- Seals a plastic side cover to a robot's wrist fork against dust. The arm is rated IP40, which by itself only asks that solids of 1 mm and more stay out.
- One on each side of the fork; the two sides are mirror images. 1200 a year.
- Datum: wrist axis, x forward.
- The fork's side face has a 48 mm nose radius, runs 48 mm either side of the centreline back to x −95, widens to 54 mm by x −120, and ends at x −210.
- Seven cover tubes of 6.4 mm diameter pass through to the metal: at x 41 on the centreline; at x 0 and x −84, ±41 mm; at x −201, ±44 mm.
- The tubes hold the cover 1 mm off the metal.
- Motors, belts and plugs fill the middle of the face.
- The cover is removed for belt service.

A closed ring is enough, since everything behind the cover shares one space. Foam 1.5 mm thick is squeezed by a third when the cover's tubes reach the metal.

The outer edge follows the fork face. The band is 4 mm wide along the sides and nose and 7 mm at the rear, which keeps it clear of the parts in the middle.

At each screw the ring swells to a 12.9 mm pad, which ends at least 0.55 mm inside the outline, with a 6.5 mm hole for the 6.4 mm tube. The tubes stand just inside the narrow band, so the pads tie the ring to them and hold it in place while the cover goes on.

The sheet is flat and has no face of its own, so turning it over makes the other hand. One steel-rule die cuts all 1200 pieces.

CAD program (build123d, mm):

```python
"""Wrist gasket."""

from build123d import *

FOAM = 1.5
FOOT_HOLE = 13.5
FORK_REAR = 210
FORK_NOSE_R = 48
FORK_TOP = 54
FORK_FLARE = (-95, -120)
WRIST_COVER_WALL = 2
WRIST_COVER_SCREWS = [(41, 0), (0, -41), (0, 41), (-84, -41), (-84, 41), (-201, -44), (-201, 44)]


def clearance(size):
    return {3: 3.4, 4: 4.5, 5: 5.5, 6: 6.6, 8: 9, 10: 11, 12: FOOT_HOLE}[size]


def fork_outline(grow=0, rear=FORK_REAR):
    nose, top = FORK_NOSE_R + grow, FORK_TOP + grow
    side = [(0, nose), (FORK_FLARE[0], nose), (FORK_FLARE[1], top), (-rear, top)]
    with BuildSketch() as sketch:
        with BuildLine():
            Polyline(*side, *((x, -z) for x, z in side[::-1]))
            ThreePointArc((0, -nose), (nose, 0), (0, nose))
        make_face()
    return sketch.face()


def tube_radius(size, wall):
    return clearance(size) / 2 + wall - 0.5


outline = fork_outline()
inside = fork_outline(-4, FORK_REAR - 7)
screws = WRIST_COVER_SCREWS
stop_r = tube_radius(3, WRIST_COVER_WALL)

with BuildPart() as seal:
    with BuildSketch():
        add(outline)
        add(inside, mode=Mode.SUBTRACT)
        with Locations(*screws):
            Circle(stop_r + 3.25)
            Circle(stop_r + 0.05, mode=Mode.SUBTRACT)
        add(outline, mode=Mode.INTERSECT)
    extrude(amount=FOAM)

result = seal.part
```
